This upright plate closes the downstream side of a 372 × 249 mm bag-closer frame. In mm of depth/height from its front lower corner, M5 screws hold cross members at 38, 125, 212/365.5, 147, 190/276, 100, 124/298 and 234/18, 42; the front edge takes a clip track (M5 at heights 271, 296, 365) and, 39 deep, a front plate (M6 at 25, 76, 127); a floating 12 mm shaft passes 28.65/332, its housing held by M5 16 and 44 behind, 12 above and below; M4 covers fix at 249/60, 200, 345, at 75, 205/0, at 32, 95/288.5, and ±89/±55 round a 159 × 97 supply that passes through at 138/65; a reel post needs M6 at 135/190, 340. Film tails need 110 deep clear between heights 160 and 260, the track pushes sideways with 100 N, and 150 are built yearly.

Four neighbours screw into the edges, so the edges set the thickness. An M6 thread in 12 mm plate leaves 3 mm of metal each side. I mill the piece from 6061 aluminium and anodise it; it weighs about 1.7 kg, against 5 kg in steel.

The film tails turn the outline into a C. Its throat is 117 mm deep, from 154 to 282 mm up behind the track's lip, and 132 mm of plate remains behind it to join head and foot. The throat's inside corners have a 6 mm radius, which a cutter leaves in one pass.

The supply passes through a 168 × 104 mm window with 3 mm or more to spare all round, least at the rounded corners. Screws into the cross members are countersunk from outside, so their heads stay out of the way of covers. The shaft's hole is 15 mm, which leaves 1.5 mm around it for its 1 mm float. The reel's threads are blind, 7 mm deep.

CAD program (CadQuery, mm):

```python
"""Right plate, drawn lying on its inner face: x is depth, y is height, and the outside is up."""

import cadquery as cq

PITCH = {3: 0.5, 4: 0.7, 5: 0.8, 6: 1, 8: 1.25, 10: 1.5, 12: 1.75, 16: 2}
CLEAR = {3: 3.4, 4: 4.5, 5: 5.5, 6: 6.6, 10: 11}
PLATE = 12
WIDTH, DEPTH, HEIGHT = 140, 249, 372
SIDES = (PLATE / 2, WIDTH - PLATE / 2)
THROAT_Y, THROAT_LOW, THROAT_HIGH, LIP_Z = 117, 154, 282, 264
FRONT_Y = 27
LOWER_Y = FRONT_Y + PLATE
FRONT_ZS = (25, 76, 127)
TOP_YS, TOP_SCREW_Z = (38, 125, 212), HEIGHT - 6.5
BAR_PITCH = 24
FOOT_BAR = (234, 30)
HATCH = (138, 65)
HATCH_SIZE = (168, 104)
HATCH_SCREWS = [(HATCH[0] + a * 89, HATCH[1] + b * 55) for a in (-1, 1) for b in (-1, 1)]
REAR_SCREWS = [(x, z) for x in SIDES for z in (60, 200, 345)]
BOTTOM_SCREWS = [(x, y) for x in SIDES for y in (75, 205)]
REEL_HOLES = [(135, 190), (135, 340)]  # for the post of the reel holder
HEAD_SCREW_YS = (32, 95)
HEAD_SCREW_Z = 288.5
BACK_T = 3
CHANNEL = 1
BACK_SCREWS = [(x, z) for x in SIDES for z in (271, 365)]
BACK_SPARES = [(x, 296) for x in SIDES]
CLIP_X = 43
CLIP_T = 0.8
CLIP_Y = -BACK_T - (CHANNEL - CLIP_T) / 2
WHEEL_D = 63.5
FEED = (CLIP_Y + WHEEL_D / 2, 332)
JOURNAL = 12
HOUSING_SCREWS = [(u, v) for u in (16, 44) for v in (-12, 12)]
SHELF_Z = 282
SHELF_SCREW_YS = (147, 190)
BUSH_WALL = 1
BREAKER_T = 6
ARM_W = 16
ARM_Z = 305
BREAKER_X = CLIP_X - 0.5 - BREAKER_T
ARM = (BREAKER_X + BREAKER_T + ARM_W / 2, 112)
ARM_BAR_Z = ARM_Z - BUSH_WALL - PLATE / 2


def front(x, y, z):
    return cq.Workplane(cq.Plane((x, y, z), (1, 0, 0), (0, -1, 0)))


def right(x, y, z):
    return cq.Workplane(cq.Plane((x, y, z), (0, 1, 0), (1, 0, 0)))


def left(x, y, z):
    return cq.Workplane(cq.Plane((x, y, z), (0, 1, 0), (-1, 0, 0)))


def tap(part, workplane, points, m, depth):
    return (
        part.copyWorkplane(workplane)
        .pushPoints(points)
        .cboreHole(m - PITCH[m], m, depth, depth + 3 * PITCH[m])
    )


FRAME_SCREWS = ([(y, TOP_SCREW_Z) for y in TOP_YS] + [(y, SHELF_Z - PLATE / 2) for y in SHELF_SCREW_YS]
                + [(ARM[1] + a * BAR_PITCH / 2, ARM_BAR_Z) for a in (-1, 1)] + [(FOOT_BAR[0], FOOT_BAR[1] + a * BAR_PITCH / 2) for a in (-1, 1)])

plate = (
    cq.Workplane("XY")
    .polyline([(LOWER_Y, 0), (DEPTH, 0), (DEPTH, HEIGHT), (0, HEIGHT), (0, LIP_Z), (PLATE, LIP_Z), (PLATE, THROAT_HIGH),
               (THROAT_Y, THROAT_HIGH), (THROAT_Y, THROAT_LOW), (LOWER_Y, THROAT_LOW)])
    .close()
    .extrude(PLATE)
)
for x, y, r in [(PLATE, LIP_Z, 2), (PLATE, THROAT_HIGH, 6), (THROAT_Y, THROAT_HIGH, 6), (THROAT_Y, THROAT_LOW, 6)]:
    plate = plate.edges(cq.selectors.NearestToPointSelector((x, y, PLATE / 2))).fillet(r)

hatch = cq.Workplane("XY").center(*HATCH).rect(*HATCH_SIZE).extrude(PLATE).edges("|Z").fillet(6)
plate = plate.cut(hatch)

top = cq.Workplane("XY", origin=(0, 0, PLATE))
plate = (
    plate.copyWorkplane(top)
    .pushPoints(FRAME_SCREWS)
    .cskHole(CLEAR[5], 2 * 1.12 * 5, 90)
    .copyWorkplane(top)
    .pushPoints(HATCH_SCREWS + [(y, HEAD_SCREW_Z) for y in HEAD_SCREW_YS])
    .hole(4)
)
plate = tap(plate, left(0, 0, PLATE / 2), [(z, 0) for _, z in BACK_SCREWS[:2] + BACK_SPARES[:1]], 5, PLATE)
plate = tap(plate, left(LOWER_Y, 0, PLATE / 2), [(z, 0) for z in FRONT_ZS], 6, 15)
plate = tap(plate, right(DEPTH, 0, PLATE / 2), [(z, 0) for _, z in REAR_SCREWS[:3]], 4, 8)
plate = tap(plate, front(0, 0, PLATE / 2), [(y, 0) for _, y in BOTTOM_SCREWS[:2]], 4, 8)

plate = (
    plate.copyWorkplane(top)
    .pushPoints([FEED])
    .hole(JOURNAL + 3)
    .copyWorkplane(top)
    .pushPoints([(FEED[0] + u, FEED[1] + v) for u, v in HOUSING_SCREWS])
    .hole(5)
)
plate = tap(plate, top, REEL_HOLES, 6, 7)

result = plate
```
